Disc that sets a drill to driving, drilling or hammering as a mode ring turns it 15 degrees either way. Datum: the case face it lies on; angles from the top.

- Six 4 mm clutch pins end flush with the face, at 18.5 mm radius, at 30, 90, 150 degrees and so on. When driving, a 4 mm ball over each pin passes its force to a washer 4 mm above the face. In both other modes the pins must be blocked.
- Three thrust arms at 0, 120 and 240 degrees, 3.1 mm wide, reach 16.5 mm radius and end 3.3 mm above the face. They may sink 0.7 mm at most, but 1.2 mm when hammering (plate at +15 degrees).
- The snout through the middle is 29 mm across.
- The mode ring has a 44.8 mm bore, three keys 8 degrees wide reaching in to 21.2 mm radius at the arms' angles, and a shoulder 3.2 mm above the face, outside 20.7 mm radius.
- Blocked pins: 1,110 N together. Arms: 300 N.
- 300,000 a year.

One flat disc can do all three jobs if holes, notches and solid places take turns over the pins and arms. I press it from steel powder, sinter and harden it; every opening runs straight through, so it is a one-level part.

Six 4.16 mm holes carry the balls. Turned 15 degrees they move 4.8 mm, which leaves 0.75 mm of solid plate between a pin's edge and the hole. Three notches, 3.8 mm wide, lie at -15 degrees, so they come under the arms only at +15.

The thickness is 3 mm. The 4 mm balls stand proud of that and carry the washer, and the arms stop after 0.3 mm at most, short of the 0.7 allowed.

Blocked pins push the plate against the ring's shoulder, about 3 mm further out. Treated as a ring in bending, 1,110 × 3 / 2π = 530 N mm, or about 100 MPa across a ball hole. Three edge slots, 8.6 degrees wide, take the keys.

The model, in OpenSCAD:

```openscad
// Mode plate. To drive screws its balls stand over the clutch pins; turned either way, it blocks the pins.

$fn = 96;

JOURNAL_D = 44.6;
SNOUT_D = 29;
SLOT_W = 3.3;
SLOT_ANGLES = [0, 120, 240];
ARM_R = 16.5;
MODE_STEP = 15;
MODE_PLATE_T = 3;
MODE_KEYS = [0, 120, 240];
BALL_D = 4;
BALL_R = 18.5;
BALL_ANGLES = [30:60:330];

function polar(r, angle) = [r * cos(angle), r * sin(angle)];

function arc(r, start, end, steps = 12) =
    [for (i = [0:steps]) polar(r, start + (end - start) * i / steps)];

module sector(inner, outer, start, end) {
    polygon(concat(arc(inner, start, end), arc(outer, end, start)));
}

// the thrust arms sink in here to hammer
module pocket() {
    translate([ARM_R - 1.6, 0])
        offset(r = 0.5)
            offset(delta = -0.5)
                square([4, SLOT_W + 0.5], center = true);
}

module plate() {
    linear_extrude(MODE_PLATE_T)
        difference() {
            circle(d = JOURNAL_D, $fn = 360);
            circle(r = SNOUT_D / 2 + 0.1, $fn = 360);

            for (a = BALL_ANGLES)
                translate(polar(BALL_R, a))
                    circle(r = BALL_D / 2 + 0.08);

            for (angle = SLOT_ANGLES)
                rotate(angle - MODE_STEP)
                    pocket();

            for (angle = MODE_KEYS)
                sector(21, 25, angle - 4.3, angle + 4.3);
        }
}

plate();
```
